The lift drive of a gantry loader is bolted to an upright plate on a horizontal foot. Design the rib that keeps the upright from tipping; 12 a year.

Datum: the corner between the foot's top and the upright's outer face. The upright is 185 mm high, and the foot runs out 276 mm. The rib stands 259 mm to one side of the pinion's axis, clear of reducer and motor. Foot screws with 18 mm heads stand in rows 93 mm to one side of the rib and 77 mm to the other. A weld runs along the corner.

The pinion's teeth are 82 mm from the datum face, on the other side of the upright, and push up or down with as much as 18.8 kN. They are helical, so they also load the upright along the pinion's axis, 85 mm above the foot, with as much as 6.7 kN, always against the tipping by the 18.8 kN. Reducer and motor weigh 61 kg together and hang out over the foot, with their centre of gravity about 420 mm from the datum face. Oil drips on the drive.

The tooth force tips the upright with 18.8 x 0.082 = 1.54 kN m, in both directions. When the pinion is pushed up, the weight of reducer and motor adds 0.60 x 0.42 = 0.25 kN m, which makes 1.79 kN m. The thrust along the axis takes 6.7 x 0.085 = 0.57 kN m off that at the foot, but the rib isn't made to rely on it.

A triangular rib carries that into the foot. It runs 250 mm out along the foot and 170 mm up the upright, leaving 26 mm and 15 mm for the welds round its ends. Its inner corner is cut off by 15 mm to clear the existing weld, so 155 mm is joined to the upright. In 12 mm plate that gives 1,790,000 / (12 x 155² / 6) = 37 MPa, if the rib takes the whole moment. The thrust adds 6700 / (12 x 155) = 4 MPa, so the joint sees 41 MPa, far below the 235 MPa at which the plate yields.

The top is level for 60 mm before it slopes down, which keeps depth where the moment is highest. There is a 50 mm hole in the web; the section through it would see about 47 MPa under the same moment.

It is laser-cut from S235, welded in, and zinc plated with the whole bracket.

CAD program (FreeCAD, mm):

```python
"""Z drive rib."""

import FreeCAD as App
import Part
from FreeCAD import Vector

GUSSET_T = 12
GUSSET_LAND = 15
Z_RIB = (250, 185, 50)

(w, h, hole), land = Z_RIB, GUSSET_LAND

outline = [(land, 0), (w, 0), (w, land), (4 * land, h - land), (0, h - land), (0, land)]
points = [Vector(x, y, 0) for x, y in outline]
plate = Part.Face(Part.makePolygon(points + points[:1])).extrude(Vector(0, 0, GUSSET_T))

result = plate.cut(Part.makeCylinder(hole / 2, GUSSET_T, Vector(w / 3, h / 3, 0)))
Part.show(result)
```
